- Turning output of a robot joint; also the front half of its planet carrier. z from the output face; mm.
- Robot link: nine M5 on a 36 circle, at 30°, 60° and 90° past each planet shaft.
- Planet shafts: three, at radius 19.5, 7.52 across from z 0 to 11.8. Planets 32.05 across, z 12.15 to 24.15.
- Output bearing: bore 50, z 2.2 to 10.2. Opening in the front cover: 59.
- Sun's tip bearing: 13 outside, z 7.8 to 11.8, on the axis. Its cap has a 10.96 spigot, and a 15 head from z 5 to 6.
- Carrier plate: lies flat at z 24.5, M4 screws at radius 21.2, midway between the shafts; its legs pass outside 50.3.
- Loads: 120 N m for a second, 1,500 N sideways, 300 N along the axis.
- 1,500 a year.

Shaft bores and the stops for the carrier plate must agree closely, so they belong in one piece, cut in one holding. It is turned and milled from 7075-T6 bar, then anodised with the fits masked.

- The 58 head clears the cover by 0.5 and shoulders the bearing at z 2.2. The journal is 50.005, a light grip.
- Behind z 11.8 a ring from 30 to 49.8 is left, and three 33.2 bores cut it into posts. Planets clear them by 0.6.
- The posts end at z 24.5. Their height sets the planets' float, and each keeps about 1.7 of metal round its M4 thread.
- M5 threads are 7.5 deep. Their drilled holes stop about 3 short of the gear room, so grease stays in.
- The front has a recess 28 across and 6 deep. The tip bearing's seat, 12.99, is bored from behind.

The part in build123d (millimetres):

```python
"""Output flange."""

from math import cos, hypot, radians, sin
from build123d import *

EDGE = 0.3
LEAD_IN = 0.5
PITCH = {2: 0.4, 2.5: 0.45, 3: 0.5, 4: 0.7, 5: 0.8}  # ISO metric coarse
OUTPUT_BEARING = (50, 66, 8)
TIP_BEARING = (5, 13, 4)
WASHER = (8, 14, 0.3)
SEAT_GRIP = 0.01
JOURNAL_GRIP = 0.005
Z_BEARING = 2.2
Z_BEARING_END = Z_BEARING + OUTPUT_BEARING[2]
SEAT_LIP_T = 1.6
PLANET_COUNT = 3
PLANET_R = 19.5  # the planet shafts stand out as the drive pins
PLANET_W, PLANET_FLOAT = 12, 0.1
Z_RING = Z_BEARING_END + SEAT_LIP_T
Z_PLATE = Z_RING + PLANET_W + PLANET_FLOAT + 2 * WASHER[2]
FLANGE_D, RECESS_D, RECESS_DEPTH, RECESS_FILLET = 58, 28, 6, 0.8
OUTPUT_PCD, OUTPUT_THREAD, OUTPUT_DEPTH, OUTPUT_STEP = 36, 5, 7.5, 30  # nine M5
SHAFT_SEAT_D = 7.5
DISC_SEAT_D = 11
POST_ID, POST_OD, PLANET_ROOM_D = 30, 49.8, 33.2  # the posts reach the plate's flat face, and their height sets the planets' float
POST_SCREW_R = 21.2
POST_THREAD = 4
POST_THREAD_DEPTH = 8.2


def polar(r, angle):
    return r * cos(radians(angle)), r * sin(radians(angle))


def around(count, start=0):
    return [start + 360 * k / count for k in range(count)]


def seat_r(bearing):
    return (bearing[1] - SEAT_GRIP) / 2


def journal_r(bearing):
    return (bearing[0] + JOURNAL_GRIP) / 2


PLANET_AXES = [polar(PLANET_R, a) for a in around(PLANET_COUNT)]
POST_SCREWS = [polar(POST_SCREW_R, a) for a in around(PLANET_COUNT, 180 / PLANET_COUNT)]
OUTPUT_HOLES = [polar(OUTPUT_PCD / 2, a + k * OUTPUT_STEP) for a in around(PLANET_COUNT) for k in (1, 2, 3)]
UP = (Align.CENTER, Align.CENTER, Align.MIN)


def facing_front(z):
    return Plane((0, 0, z), x_dir=(1, 0, 0), z_dir=(0, 0, -1))


def broken(profile):
    """The corners (r, z) of a turned profile; a third number chamfers that corner."""
    points = []
    for before, (r, z, *size), after in zip(profile[-1:] + profile, profile, profile[1:] + profile[:1]):
        if not size:
            points.append((r, z))
            continue
        for other in (before, after):
            share = size[0] / hypot(other[0] - r, other[1] - z)
            points.append((r + (other[0] - r) * share, z + (other[1] - z) * share))
    return points


def half_section(profile):
    with BuildSketch(Plane.XZ) as section:
        Polygon(*broken(profile), align=None)
    return section.sketch


def drilled_depth(size, depth):
    """A blind thread is drilled a good one and a half pitches deeper."""
    return round(depth + 1.5 * PITCH[size] + 0.05, 1)


def blind_thread(size, depth, mouth=0.2):
    """The room of a countersunk, tapped hole with a flat floor, running down from the origin."""
    core, floor = (size - PITCH[size]) / 2, drilled_depth(size, depth)
    with BuildPart() as room:
        revolve(half_section([(0, 0), (size / 2 + mouth, 0), (size / 2, -mouth), (size / 2, -depth), (core, -depth), (core, -floor), (0, -floor)]))
    return room.part


def turned_corner(part, r, z):
    """The edge of a turned piece at this corner of its profile."""
    return [edge for edge in part.edges().filter_by(GeomType.CIRCLE) if hypot(edge.radius - r, edge.arc_center.Z - z) < 1e-4]


Z_TIP_BEARING = Z_RING - TIP_BEARING[2]
FLANGE_PROFILE = [
    (RECESS_D / 2, 0, EDGE), (FLANGE_D / 2, 0, EDGE), (FLANGE_D / 2, Z_BEARING), (journal_r(OUTPUT_BEARING), Z_BEARING), (journal_r(OUTPUT_BEARING), Z_RING - LEAD_IN),
    (POST_OD / 2, Z_RING), (POST_OD / 2, Z_PLATE, LEAD_IN), (POST_ID / 2, Z_PLATE, EDGE), (POST_ID / 2, Z_RING), (seat_r(TIP_BEARING), Z_RING, EDGE),
    (seat_r(TIP_BEARING), Z_TIP_BEARING), (DISC_SEAT_D / 2, Z_TIP_BEARING), (DISC_SEAT_D / 2, RECESS_DEPTH, EDGE), (RECESS_D / 2, RECESS_DEPTH)]

with BuildPart() as flange:
    revolve(half_section(FLANGE_PROFILE))
    fillet(turned_corner(flange, RECESS_D / 2, RECESS_DEPTH), RECESS_FILLET)
    # Three posts are left standing between the planets
    with Locations(*[(*p, Z_RING) for p in PLANET_AXES]):
        Cylinder(PLANET_ROOM_D / 2, Z_PLATE, align=UP, mode=Mode.SUBTRACT)
        Hole(SHAFT_SEAT_D / 2)
    with Locations(*[(*p, Z_PLATE) for p in POST_SCREWS]):
        add(blind_thread(POST_THREAD, POST_THREAD_DEPTH), mode=Mode.SUBTRACT)
    with Locations(*[Pos(*p) * facing_front(0).location for p in OUTPUT_HOLES]):
        add(blind_thread(OUTPUT_THREAD, OUTPUT_DEPTH, 0.1), mode=Mode.SUBTRACT)

result = flange.part
```
